The thumb of this grip-assist glove isn't powered. It only stands against what the fingers hold, with up to about 15 N on it, so it needs a surface that doesn't slip, also when wet. The glove's thumb is faced with synthetic leather, 96 mm from root to tip. On the gripping side it is 24 mm wide at 60 mm from the root, 21 mm at 80 and 17 mm at 88, and over that length the surface falls away toward the tip by 11 mm. Objects touch it mostly between 55 and 85 mm from the root. 200 a year, with no moulds.

The thumb gives no force of its own, so the pad is there for friction alone: grip sheet of elastomer on a stretch knit, 0.5 mm thick, bonded to the leather.

The surface curves across the thumb and falls away toward the tip, but over the pad's size the sheet need stretch only a per cent or two to lie on it without wrinkles. A sheet stretched and trimmed on a last would spring back when taken off. The sheet is therefore cut flat, about 32 x 14.7 mm as measured along the curves, and pressed on with the glove's thumb drawn over a last. It covers 56 to 86 mm from the root, where objects touch, and is 14 mm wide. That keeps it on the flatter middle of the thumb, clear of the sides even near the tip, where the thumb has narrowed to less than 20 mm. The ends are rounded to 5.6 mm, nearly half circles, so that no corner is left to catch and lift.

CAD program (CadQuery, mm):

```python
"""Thumb pad, drawn in its place on the thumb: the root is at x = 0, the tip lies toward -x, and the gripping side faces -z."""

import math
import cadquery as cq

PAD_FILM = 0.5  # thickness of the grip sheet
THUMB_ROWS = [(2, 3, -1, 6), (-6, 7, -4, 8.5), (-14, 10, -9, 12), (-22, 12, -14, 16), (-31, 13, -18, 16.5),
              (-40, 13, -19.5, 15), (-50, 12.5, -16.5, 13.3), (-60, 12, -13, 12.2), (-70, 11.5, -10, 11.4),
              (-80, 10.5, -6.5, 10.8), (-88, 8.5, -2, 10.3), (-93, 5.5, 2, 10), (-96, 2, 6, 9.5)]
THUMB_FULLNESS = 2.2
THUMB_PAD_SIZE, THUMB_PAD_X = (30, 14), -71


def rim_point(section, angle, depth=0.0):
    """A point of a section, angle degrees round from its +y side toward +z, depth under its surface."""
    x, half, z0, z1 = section
    c, s = math.cos(math.radians(angle)), math.sin(math.radians(angle))
    r = (abs(c) ** THUMB_FULLNESS + abs(s) ** THUMB_FULLNESS) ** (-1 / THUMB_FULLNESS)
    return cq.Vector(x, (half - depth) * r * c, (z0 + z1) / 2 + ((z1 - z0) / 2 - depth) * r * s)


def rim(section, start, end, depth=0.0):
    steps = round((end - start) / 10)
    points = [rim_point(section, start + (end - start) * k / steps, depth) for k in range(steps + 1)]
    return cq.Edge.makeSpline(points, parameters=list(range(steps + 1)))


def panel(sections, start, end, depth, thick):
    """A layer that follows the sections' surface between two angles, its outside depth under that surface."""
    def band(section):
        outer, inner = rim(section, start, end, depth), rim(section, start, end, depth + thick)
        return cq.Wire.assembleEdges([
            outer,
            cq.Edge.makeLine(outer.endPoint(), inner.endPoint()),
            inner,
            cq.Edge.makeLine(inner.startPoint(), outer.startPoint()),
        ])
    return cq.Solid.makeLoft([band(s) for s in sections])


outline = (
    cq.Workplane("XY")
    .box(*THUMB_PAD_SIZE, 80)
    .edges("|Z")
    .fillet(THUMB_PAD_SIZE[1] * 0.4)
    .translate((THUMB_PAD_X, 0, 0))
)

result = cq.Workplane(obj=panel(THUMB_ROWS[4:-1], 200, 340, -PAD_FILM, PAD_FILM)).intersect(outline)
```
